This is the body of the 38-contact connector at the back of a QSFP+ port; the supplier adds the contacts. A switch has 32 of them, which makes 96,000 a year.

Datum: board face z = 0; y = 0 is the face toward the module, and y runs away from it.
- The module's card is 16.4 mm wide and 1 mm thick, its middle at z 3.1. It needs a slot at least 8 mm deep.
- The module's lower lip slides in below the card. It needs 6.9 mm of depth behind the face and everything up to z 1.4.
- Cage walls stand 18.7 mm apart; the cage's back is at y 14.7.
- A stop in the cage's roof hangs down to z 7.9.
- The contacts are reflow soldered to the board, and the body must stay flat through that.

The module's lip wants the very place where a connector would normally stand on the board. So the body stands on a foot at the rear, 6.8 mm long, and its front 7.2 mm overhang as a nose, 1.4 mm above the board. The contacts are soldered under the foot.

The slot is 16.6 x 1.15 mm and 8.4 mm deep. That gives the card 0.2 mm of play in width and 0.15 mm in height, so the slot and not the cage sets its final position. About 1.1 mm of plastic remains between slot and lip.

Outside, the body is 18 x 14 x 6 mm. It clears the cage walls by 0.35 mm a side, the back by 0.7 mm and the roof stop by 1.9 mm.

It is a bought part, moulded in PPS with 40% glass, which stays stiff and flat at reflow heat.

CAD program (FreeCAD, mm):

```python
"""Port connector. QSFP+ to SFF-8436: it stands on a foot behind its nose.

Unlike in the brief, the origin is the middle of the footprint and y runs toward the module,
whose side of the body is at y = 7. z = 0 is the board face, as there.
"""

import FreeCAD as App
import Part
from FreeCAD import Vector

CONNECTOR_L = 14
CONNECTOR_W = 18
NOSE_L, NOSE_Z = 7.2, 1.4  # a module's lower lip slides under the connector's nose


def make_socket(size, slot, z):
    """Stands on the board, its slot open toward +y."""
    opening = Part.makeBox(
        *slot, Vector(-slot[0] / 2, size[1] / 2 - slot[1], z - slot[2] / 2)
    )
    return Part.makeBox(*size, Vector(-size[0] / 2, -size[1] / 2, 0)).cut(opening)


nose_gap = Part.makeBox(
    CONNECTOR_W, NOSE_L, NOSE_Z, Vector(-CONNECTOR_W / 2, CONNECTOR_L / 2 - NOSE_L, 0)
)
connector = make_socket((CONNECTOR_W, CONNECTOR_L, 6), (16.6, 8.4, 1.15), 3.1).cut(nose_gap)

result = connector
Part.show(result)
```
